A plastic cover encloses a motor and reducer under a robot's ceiling plate. Its open mouth, next to the swinging arm, needs closing. Sizes are from the shoulder axis.

- The cover's inside here is a half circle of 98.9 mm radius about a point 11 mm above the axis. From there near-upright walls rise to 100.4 mm either side at 69 mm up. The ceiling plate starts at 70 mm.
- The reducer's 110 mm round nose passes through, on the axis.
- Behind lies a flat cast bracket. Lower than 16 mm below the axis, its outline is a circle of 79 mm radius; above that it is 87 mm wide to each side. Reducer screws occupy it at 67.5 mm radius, every 45° from 22.5°.
- A 6 mm setting pin passes 70 mm from the axis, level with it, on the elbow's side.
- The drive's 80 W of heat leave through the bracket into the ceiling plate, and with the air. Let that air in through at least 4 cm².
- The cover must slide off downwards past it.
- 400 a year.

Nothing loads this part but its own shaking, so a flat 3 mm sheet of 5052 does, laser-cut with every hole in one pass and powder-coated.

The outline follows the cover's inside with 0.6 mm of play, so the cover slides past without rubbing. The top edge stops at 69 mm, 1 mm under the ceiling plate. A 112 mm hole clears the reducer's nose by 1 mm all round, and an 8 mm hole lets the setting pin through without guiding it.

Three M4 screws at 62 mm radius, at 45°, 135° and 270°, fall between the reducer's screws and leave 3.75 mm of sheet to the big hole.

The air needs a place where the bracket does not block it. That is low on each side, outside the 79 mm circle. Two curved slots 11 mm wide sit there. The bracket covers about 4 mm of their upper ends and up to 1 mm of their inner edges, and they still give a little over 2 cm² each.

The part in OpenSCAD (millimetres):

```openscad
// Cover end plate.

$fn = 360;

CLEAR_4 = 4.5;
ZERO_R = 70;  // with the arm level, a setting pin goes through arm and end plate into the bracket, and the encoder's zero is stored
ZERO_D = 6;
MOUTH_S = 34;
WAIST_S = 88;
WAIST_R = 95;
FLARE_R = 190;
BELLY_Z = 11;
CREASE_Z = 69;
WALL = 3;
TUB_DRAFT = 1.5;  // the upright walls lean out by this many degrees to leave the tool
RIM_OUT = (CREASE_Z - BELLY_Z) * tan(TUB_DRAFT);
END_T = 3;
END_HOLE = 112;
END_PLAY = 0.6;
END_SCREW_R = 62;
END_SCREW_AT = [45, 135, 270];
INLET_R = 88;  // cooling air comes in through two slots in the end plate
INLET_W = 11;
INLET_FROM = 19;
INLET_SWEEP = 9;
eps = 0.01;

function polar(r, degrees) = [r * cos(degrees), r * sin(degrees)];

function arc(r, start, sweep, steps = 12) =
    [for (i = [0 : steps]) polar(r, start + sweep * i / steps)];

function mouth_half(inset, s) =
    WAIST_R + FLARE_R - sqrt(pow(FLARE_R + inset, 2) - pow(WAIST_S - s, 2));

module end_plate_outline() {
    r = mouth_half(WALL, MOUTH_S + END_T) - END_PLAY;
    corner_x = r + RIM_OUT - END_T / tan((90 - TUB_DRAFT) / 2);

    // round belly
    intersection() {
        translate([0, BELLY_Z]) circle(r);
        translate([-r - 1, BELLY_Z - r - 1]) square([2 * r + 2, r + 1 + eps]);
    }
    // leaning walls, with rounded top corners
    hull() {
        polygon([[-r, BELLY_Z], [r, BELLY_Z], [0, CREASE_Z - END_T]]);
        for (x = [-corner_x, corner_x])
            translate([x, CREASE_Z - END_T]) circle(END_T);
    }
}

module air_inlets() {
    translate([0, BELLY_Z])
        for (start = [180 + INLET_FROM, -INLET_FROM - INLET_SWEEP]) {
            polygon(concat(
                arc(INLET_R + INLET_W / 2, start, INLET_SWEEP),
                arc(INLET_R - INLET_W / 2, start + INLET_SWEEP, -INLET_SWEEP)
            ));
            for (a = [start, start + INLET_SWEEP])
                rotate(a) translate([INLET_R, 0]) circle(INLET_W / 2);
        }
}

module hole(d) {
    translate([0, 0, -eps]) cylinder(d = d, h = END_T + 2 * eps);
}

difference() {
    linear_extrude(END_T) end_plate_outline();
    translate([0, 0, -eps]) linear_extrude(END_T + 2 * eps) air_inlets();
    hole(END_HOLE);
    for (a = END_SCREW_AT)
        translate(polar(END_SCREW_R, a)) hole(CLEAR_4);
    translate([-ZERO_R, 0, 0]) hole(ZERO_D + 2);
}
```
